Wanted: the front wall of the box beam that holds a band saw's two wheels apart. It also carries the bar on which the band's guide arms slide. Origin in mm: midway between the columns, at the underside of the beam's top plate.
- Side plates close the beam at x −323 and 354.
- Top plate 12 x 174, with a 90.5 hole at x 260; rear wall 8 x 117.
- Guide bar on the front face: x −252 to 278, from 24 to 110 down. Four M10 screws at x −228 and 254, 34 and 100 down. The seat must be flat and lie 112 in front of the columns' axes.
- An M8 screw at x −238.5, 10 down, stops the left arm.
- The arms pass 2 in front of the face.
- Band pull: 11 kN along the beam, 284 below the origin.
- Coolant and chips; 300 a year.

The band's pull acts well below the beam, so it bends the beam as well as compressing it, and this wall's lower edge is pressed hardest. The weakest section is at the barrel's hole, where two of the bar's screws also pierce the wall. There the pull lies about 243 mm below the centroid: 11 kN x 243 mm = 2.67 kN m. On a section modulus of about 67,000 mm³ that is 40 N/mm², or about 43 with direct compression. S235 carries this easily.

The wall is a plain plate, 677 x 127 x 12 mm. It reaches 17 mm below the guide bar's seat.

It is laser-cut 3 mm too thick and welded in. The whole front is then faced down to 12 mm and the holes are tapped, because welding would leave the seat warped and the guides out of line. Facing the seat alone won't do: the arms pass 2 mm in front of the finished face, and would run 1 mm into the 3 mm left standing round it. The M10 threads run through the full 12 mm. The part is painted with the frame.

The part in FreeCAD (millimetres):

```python
"""Beam front, drawn in the machine's frame: the brief's origin lies at (0, 200, 1095); y runs to the rear, z up."""

import FreeCAD as App
import Part
from FreeCAD import Vector

RIGHT_SIDE, LEFT_SIDE, BOX_T = 354, -323, 12  # inner faces of the side plates
BOX_Y0 = 88
BOX_Z0 = 968
BOX_Z1 = 1107
BAR_X0 = -252
BAR_X1 = 278
BAR_Z0 = 970
BAR_Z1 = 1086
BAR_MID = (BAR_Z0 + BAR_Z1) / 2
BAR_SCREWS = [(x, BAR_MID + z) for x in (BAR_X0 + 24, BAR_X1 - 24) for z in (-33, 33)]
LEFT_ARM_X = -102
ARM_OUT = 130
ARM_STOP = (LEFT_ARM_X - ARM_OUT - 6.5, 1085)
Y = Vector(0, 1, 0)


def holes(places, d, start, end):
    return [Part.makeCylinder(d / 2, end - start, Vector(x, start, z), Y) for x, z in places]


plate = Part.makeBox(
    RIGHT_SIDE - LEFT_SIDE, BOX_T, BOX_Z1 - BOX_T - BOX_Z0, Vector(LEFT_SIDE, BOX_Y0, BOX_Z0)
)
plate = plate.cut(holes(BAR_SCREWS, 10, BOX_Y0, BOX_Y0 + BOX_T))
plate = plate.cut(holes([ARM_STOP], 8, BOX_Y0, BOX_Y0 + BOX_T))

result = plate
Part.show(result)
```
